Where a drone's arm folds, its cables slide 16.5 mm in and out of a carbon tube. The tube's cut end would saw through them, and a cross pin stands in their way. A guide is needed between hinge and tube, 600 a year.

Measured in mm from the hinge's butt face, x outward along the tube's axis, z up:
- The hinge sleeve has a 12 diameter passage centred at z 4.3, up to x 18.
- Up to x 14 a slot opens this passage from below. The hinge's tongue turns in it, with a round end of 5.5 radius about x 8, z -6.5. The guide must stay clear of it.
- The tube starts at x 18, with an 18 bore centred on the axis.
- The pin, 2.5 diameter, crosses at x 30, z -1.5.
- The cables lie in a braid of 7.8 diameter, centred at z 4. They must slide both ways without catching.
- The guide must not turn, or the passage would no longer line up.

The passage shifts sideways inside a piece only 16.4 mm long, and flares at both ends. Sintering in PA12 makes that shape directly, and nylon is kind to a sliding braid.

The outside is two offset cylinders: a nose of 11.7 mm in the sleeve's passage and a body of 17.7 mm in the tube. Both have 0.3 mm of play. Because the nose is off the tube's axis, the liner cannot turn.

The throat is 8.8 mm, 1 mm wider than the braid. It opens to 10 mm at the hinge and 10.8 mm toward the tube, so the braid finds its way in from either side. The passage drops from z 4.3 to 2.6 on the way, which keeps at least about 0.75 mm of wall.

The liner starts at x 12, where its nose clears the hinge's tongue by 0.9 mm. It ends at x 28.4, just short of the pin, and covers the tube's cut edge completely.

CAD program (CadQuery, mm):

```python
"""Tube liner. Covers the cut end of the arm tube, and funnels the harness over the cross pin in both directions; its offset nose clocks it in the sleeve."""

import cadquery as cq

TUBE_BORE = 18
SLEEVE_WAY_D, SLEEVE_WAY_Z = 12, 4.3  # cable way through the sleeve
LINER_PLAY = 0.3  # on the diameters of the liner that leads the harness from there into the tube
LINER_WAY = [(12, 10, SLEEVE_WAY_Z), (17, 8.8, 3.6), (25, 8.8, 3.6), (28.4, 10.8, 2.6)]  # x, diameter and z of its passage
TUBE_SEAT = 18

start, end = LINER_WAY[0][0], LINER_WAY[-1][0]
nose = (
    cq.Workplane("YZ", origin=(start, 0, SLEEVE_WAY_Z))
    .circle((SLEEVE_WAY_D - LINER_PLAY) / 2)
    .extrude(TUBE_SEAT - start)
)
body = (
    cq.Workplane("YZ", origin=(TUBE_SEAT, 0, 0))
    .circle((TUBE_BORE - LINER_PLAY) / 2)
    .extrude(end - TUBE_SEAT)
)
passage = cq.Solid.makeLoft(
    [cq.Wire.makeCircle(d / 2, cq.Vector(x, 0, z), cq.Vector(1, 0, 0)) for x, d, z in LINER_WAY],
    True,
)

result = nose.union(body).cut(cq.Workplane(obj=passage))
```
